- Backs up the wall of a switch cabinet where a door's gas spring is anchored.
- The wall is 4 mm sheet. The spring pushes with 1,000 N, along the wall.
- The spring's eye takes up 10 mm with its play, and must run with its middle 58 mm inside the wall. It sits on a turned boss, 40 mm across and 28 long.
- An M8 screw comes from outside, through the wall, into the boss.
- The door's frame begins 40 mm from the screw's axis.
- Outdoor vehicle, constant shaking.
- 60 a year.

The spring pushes 58 mm away from a thin wall, so it tries to bend the sheet with 58 N m. If the boss stood on the wall by itself, that moment would enter round a 40 mm circle, at 58,000 / (π × 20²) = 46 N/mm. A welded disc of 70 mm brings it down to 15 N/mm, and still clears the door's frame by 5 mm.

The thickness follows from the stack: 58 less the boss's 28 and half the eye leaves 25 mm. That much steel also keeps the joint rigid under the screw.

The pad is S235, which welds readily to the sheet, and its outline is plasma cut. The plain 9 mm hole is drilled, as plasma cuts no sound hole so much narrower than the 25 mm plate is thick. The thread is in the boss, so the pad needs no other machining.

The model, in CadQuery:

```python
"""Stay pad."""

import cadquery as cq

STAY_PAD_D, STAY_PAD_T = 70, 25
CLEAR = {4: 4.5, 6: 6.6, 8: 9, 10: 11, 12: 13.5, 16: 17.5, 20: 22}

result = (
    cq.Workplane("XY")
    .circle(STAY_PAD_D / 2)
    .circle(CLEAR[8] / 2)
    .extrude(STAY_PAD_T)
)
```
